An oven door has a window through its hollow frame. The top and bottom of that opening need a lining, which also presses the guard glass against the front skin.

- Heights are from the window's centre, depths from the back of the front skin.
- The visible opening ends at 161 mm. The lining should not show in front of that edge.
- The guard glass ends at 173 mm. Soft tape on its rear face, from 164 to 173 mm, has its surface at a depth of 5 mm.
- The door's stainless back plate lies at a depth of 27 mm, and the lining is fixed to it.
- Linings at the two sides have their faces 396 mm apart.
- Wiring runs inside the frame from 210 mm outward.
- Lights shine across the opening, and a pane close behind gets as hot as the oven, up to 250 °C.
- 1,600 a year, one piece for top and bottom.

A U-shaped channel lines the opening and, on the thicker tape asked for below, clamps the glass, in one piece. Its web is the visible surface, and both lips turn away from the window. One lip bears on the tape, the other is spot welded to the back plate.

The web is 22 mm wide, the depth from the squeezed tape to the back plate. It sits 164 mm from the centre, 3 mm behind the visible edge.

On a rear tape 1 mm thick, with its surface at 5 mm, the front lip would only touch when the door's frame closes: the squeeze would be 0 mm, a channel folded 0.2 mm narrow would leave a gap, and the glass would then hang only on the glued tape between it and the front skin. So the tape's designer is asked for soft silicone sponge on the glass's rear face, 1.5 mm thick when free, and the tape must change before the door is made. The channel then squeezes it by 0.5 mm, a third, to the same 5 mm, and presses the glass home. Folded 0.2 mm narrow, it still squeezes it by 0.3 mm.

The lips are 12 mm high. The front one reaches past the tape's outer edge, and both end at 176 mm, well clear of the wiring. A length of 395 mm leaves 0.5 mm to the lining at each side.

The material is 1 mm stainless 304, laser cut and folded. It welds to the stainless back plate and stays bare, so there is no paint to discolour beside the hot pane. The section is symmetrical, and the same piece fits top and bottom.

The part in build123d (millimetres):

```python
"""Cross reveal, drawn as the lower one, with its lips down.

The web's visible face is z = 0, 164 below the window's centre; y = 0 is the middle of its width, 16 behind the back of the front skin.
"""

import math
from build123d import *

SHEET_T = 1
DOOR_ROOM = 27
WINDOW_W = 390
GUARD_T = 3
TAPE_T = 1  # in the closed door; the rear tape is to be a sponge, 1.5 when free
REVEAL_BACK = 3
REVEAL_LIP = 12
REVEAL_D = DOOR_ROOM - GUARD_T - 2 * TAPE_T
REVEAL_X = WINDOW_W / 2 + REVEAL_BACK


def level(on):
    return on if isinstance(on, Plane) else Plane.XY.offset(on)


def outline(points, on=0):
    """A polygon; a third number on a corner is its radius."""
    corners = [p[:2] for p in points]
    clockwise = sum(a[0] * b[1] - b[0] * a[1] for a, b in zip(corners, corners[1:] + corners[:1])) < 0
    with BuildSketch(level(on)) as sketch:
        Polygon(*(corners[::-1] if clockwise else corners), align=None)
        for x, y, radius in (p for p in points if len(p) == 3):
            fillet(sketch.vertices().sort_by_distance((x, y, 0))[0], radius)
    return sketch.sketch


def bent(points, t, on, r=None):
    """The section of a sheet along its middle line, with bends of inside radius r, or else t."""
    path, r = [Vector(*p) for p in points], r or t
    ways = [(b - a).normalized() for a, b in zip(path, path[1:])]
    sides = []
    for side in (1, -1):
        out = [Vector(-w.Y, w.X) * (side * t / 2) for w in ways]
        edge = [tuple(path[0] + out[0])[:2]]
        for k in range(1, len(ways)):
            inside = ways[k - 1].cross(ways[k]).Z * side > 0
            corner = path[k] + (out[k - 1] + out[k]) / (1 + ways[k - 1].dot(ways[k]))
            edge.append((corner.X, corner.Y, r if inside else r + t))
        sides.append(edge + [tuple(path[-1] + out[-1])[:2]])
    return outline(sides[0] + sides[1][::-1], on)


def trough(width, floor, tips, t, on):
    """A U section: the outside of its floor at height floor, its legs ending at height tips."""
    half, middle = (width - t) / 2, floor + math.copysign(t / 2, tips - floor)
    return bent([(-half, tips), (-half, middle), (half, middle), (half, tips)], t, on)


with BuildPart() as part:
    extrude(trough(REVEAL_D, 0, -REVEAL_LIP, SHEET_T, Plane.YZ), REVEAL_X - 0.5, both=True)

result = part.part
```
